A tool carousel stands upright beside the spindle head of a milling machine. It needs a cover round its rim, against chips, coolant and hands.

Datum: the carousel's axis and the right face of its fixed back plate. Angles run from straight down toward the front.
- The back plate is 1,195 mm across and 20 mm thick. Its rim has M6 threads 10 mm to the left of the datum face, at 20, 55, 150, 200, 240, 305 and 340 degrees.
- Pockets sweep a radius of 570 mm. The flanges of the tool holders reach 430 mm to the left and must be covered; the cutters may stand out.
- At the bottom a pocket tips down with a holder flange of 98.4 mm.
- Drives stand to the right of the plate. From 35 to 115 degrees they need cover too. The side of the moving head runs in a plane 185 mm to the right.
- 40 covers a year.

Everything to be covered lies inside a cylinder, so the shroud is one strip of 2.5 mm S235, laser-cut, rolled and powder coated. The curve stiffens the sheet, and no press tool is needed for 40 a year.

- **600 mm outside radius.** The inside then lies directly on the plate's rim, where seven M6 screws hold it, and clears the pockets by 27.5 mm.
- **445 mm wide**, which takes it 15 mm past the holders' flanges.
- **Open over 26 degrees at the bottom.** The mouth is 270 mm wide and leaves about 85 mm on each side of a tipping holder.
- **A visor to the right**, 175 mm wide, from 35 to 115 degrees. It covers the drives from the front and ends 10 mm short of the head's plane. It belongs to the same blank, so there is no joint to leak.

CAD program (FreeCAD, mm):

```python
"""Carousel shroud.

Z runs along the carousel's axis to the left, X straight down and Y to the front.
The datum face of the back plate lies at z = -230.
"""

import math
import FreeCAD as App
import Part
from FreeCAD import Vector

CLEARANCE = {3: 3.4, 4: 4.5, 5: 5.5, 6: 6.6, 8: 9, 10: 11, 12: 13.5, 16: 17.5, 24: 26}
SHROUD_R = 600
SHROUD_T = 2.5
SHROUD_ZS, SHROUD_MOUTH, VISOR_Z, VISOR_ARC = (-230, 215), 13, -405, (35, 115)
PLATE_ZS = (-230, -210)
SCREW_LENGTH = 16
SCREW_ANGLES = (20, 55, 150, 200, 240, 305, 340)


def polar(radius, angle, centre=(0, 0)):
    return (centre[0] + radius * math.cos(math.radians(angle)), centre[1] + radius * math.sin(math.radians(angle)))


def curved_wall(r0, r1, z0, z1, start, end):
    """A wall around the Z axis, from the angle start to the angle end."""
    corners = [Vector(r0, 0, z0), Vector(r1, 0, z0), Vector(r1, 0, z1), Vector(r0, 0, z1), Vector(r0, 0, z0)]
    profile = Part.Face(Part.makePolygon(corners))
    profile.rotate(Vector(0, 0, 0), Vector(0, 0, 1), start)
    return profile.revolve(Vector(0, 0, 0), Vector(0, 0, 1), end - start)


# The wall at its full width, cut away to the right of the datum face except at the visor
shroud = curved_wall(SHROUD_R - SHROUD_T, SHROUD_R, VISOR_Z, SHROUD_ZS[1], SHROUD_MOUTH, 360 - SHROUD_MOUTH)
below = curved_wall(SHROUD_R - SHROUD_T - 5, SHROUD_R + 5, VISOR_Z - 5, SHROUD_ZS[0], VISOR_ARC[1], 360 + VISOR_ARC[0])
shroud = shroud.cut(below)

# Screw holes, from just outside the wall towards the axis
holes = []
for a in SCREW_ANGLES:
    start = Vector(*polar(SHROUD_R + 1, a), sum(PLATE_ZS) / 2)
    way = Vector(*polar(-1, a), 0)
    holes.append(Part.makeCylinder(CLEARANCE[6] / 2, SCREW_LENGTH, start, way))
shroud = shroud.cut(holes)

result = shroud
Part.show(result)
```
